A pedestal for a robot arm stands on this part, which is levelled and then anchored to a concrete floor. Positions are in mm from its centre.

1. On top stands a square column, 150 mm outside with 14 mm corner radii, centred and welded on all round.
2. Four M16 levelling screws at (±108, ±108) carry it, each on a 60 mm pad that the part should cover.
3. Four M12 floor anchors at (±108, 0) and (0, ±108).
4. An emergency stop puts up to 11 kN on one pad and pulls up to 6 kN on one anchor.
5. It may take up no more than 320 x 320 mm of floor.
6. The column is closed at its top; water must not stay in it.
7. Indoor plant floor, wet cleaning. Quantity: 4,000 a year.

One loaded pad tries to fold a corner up against the column. The pad lies 152.7 mm out on the diagonal and the column's corner 100.3 mm, so the lever is 52 mm. With plate 19.05 mm thick and 195 mm wide at that line, the stress is 11,000 x 52 / 11,800 mm³ = 48 MPa, low for S235.

The outline is 280 mm square, laser cut. Its 35 mm corners still cover the pads: these reach 182.7 mm out on the diagonal, and the plate 183.5.

The levelling screws run in M16 threads through the full thickness, over one diameter of grip, so no nut is needed underneath. The anchors pass through 13.5 mm holes. These leave only 0.75 mm a side, less than a drill wanders in concrete, so the floor is drilled through the plate once it stands in place. A 40 mm hole in the middle drains the column. Powder coating suits the wet floor.

The part in OpenSCAD (millimetres):

```openscad
// Foot plate.

$fn = 96;

CLEARANCE_12 = 13.5;
FOOT_W = 280;
FOOT_T = 19.05;
FOOT_CORNER = 35;
FOOT_PITCH = 108;
VENT_D = 40;
LEVELLERS = [for (x = [-1, 1], y = [-1, 1]) [x * FOOT_PITCH, y * FOOT_PITCH]];
ANCHORS = [[FOOT_PITCH, 0], [0, FOOT_PITCH], [-FOOT_PITCH, 0], [0, -FOOT_PITCH]];

module plate() {
    linear_extrude(FOOT_T)
        difference() {
            offset(r = FOOT_CORNER)
                square(FOOT_W - 2 * FOOT_CORNER, center = true);
            circle(d = VENT_D);
            for (p = LEVELLERS)
                translate(p) circle(r = 8);
            for (p = ANCHORS)
                translate(p) circle(d = CLEARANCE_12);
        }
}

plate();
```
